Each arm of a humanoid turns on a short hub. This part holds the hub's bearings, so that the small servo behind it takes no bending.

- Datum: the shoulder axis, 20.1 mm above a flat deck.
- The hub's journal is 30 mm in diameter. Between the servo's horn and the hub's collar, 17 mm of length is free.
- Two thin ball bearings, 30 x 37 x 4 mm, are given, with a 7 mm spacer between their outer rings. They go in from the collar's side.
- The deck is 5 mm thick and 48 mm wide here. Four holes for countersunk M3 screws from below lie ±4 mm along the axis from the middle of this part and ±17.5 mm across.
- A raised arm tips the hub with up to 8.4 N m.
- Above the axis, 30 mm is free.

Ten a year, indoors.

With 11 mm between bearing middles, 8.4 N m puts 8.4 / 0.011 = 764 N on each. Both seats must share one axis, so I bore them as one: 36.98 mm, a light press fit, 15 mm deep for bearing, spacer and bearing. A 1 mm lip with a 35 mm hole stops the inner bearing. That makes the block 16 mm long, 1 mm less than the free length.

It is milled from 6061 plate with the bore upright in the machine. The outline is 44 mm wide and rounded over the top, which leaves 3.5 mm beside the bore. The foot is flat on the deck, with only 1.6 mm under the bore; the deck backs it there.

The arm tips the block over its outer edge. The far pair of M3 screws, 12 mm from that edge, holds 700 N, or 350 N each. Their threads are 6 mm deep and stand clear of the bore.

The part in CadQuery (millimetres):

```python
"""Shoulder block. Holds the two bearings that carry an arm; drawn for the left, about the shoulder's axis, with x measured from the humanoid's middle"""

import cadquery as cq

SHOULDER_X = 136  # outer face of the shoulder hub
PITCH = {2.5: 0.45, 3: 0.5, 4: 0.7, 5: 0.8, 6: 1.0}
LEAD_IN = 0.5
GRIP = 0.02  # on a bearing seat
SMALL = 20.1
SWIVEL = (30, 37, 4)
SWIVEL_GAP = 7
SHOULDER_COLLAR = 2
BLOCK_W = 22
BLOCK_L = 16
BLOCK_X = SHOULDER_X - SHOULDER_COLLAR - BLOCK_L / 2


def tap(points, size, depth):
    """A blind thread, and its core hole three pitches deeper."""
    return points.cboreHole(size - PITCH[size], size, depth, depth + 3 * PITCH[size])


def seat(face, bore, diameter, depth):
    """A bore with its lead-in."""
    body = face.cboreHole(bore, diameter, depth)
    mouth = body.faces(">X").edges("%CIRCLE").filter(lambda e: abs(e.radius() - diameter / 2) < 1e-4)
    return mouth.chamfer(LEAD_IN)


b = BLOCK_X + BLOCK_L / 2
block = (
    cq.Workplane("XY", origin=(BLOCK_X, 0, -SMALL))
    .box(BLOCK_L, 2 * BLOCK_W, BLOCK_W + SMALL, centered=(True, True, False))
    .edges("|X and >Z")
    .fillet(BLOCK_W - 1)
    .edges("|X and <Z")
    .fillet(1)
)
block = seat(
    block.faces(">X").workplane(origin=(b, 0, 0)),
    SWIVEL[1] - 2,
    SWIVEL[1] - GRIP,
    2 * SWIVEL[2] + SWIVEL_GAP,
)
result = tap(
    block.faces("<Z").workplane(origin=(BLOCK_X, 0, -SMALL)).rarray(2 * 4, 2 * 17.5, 2, 2),
    3,
    6,
)
```
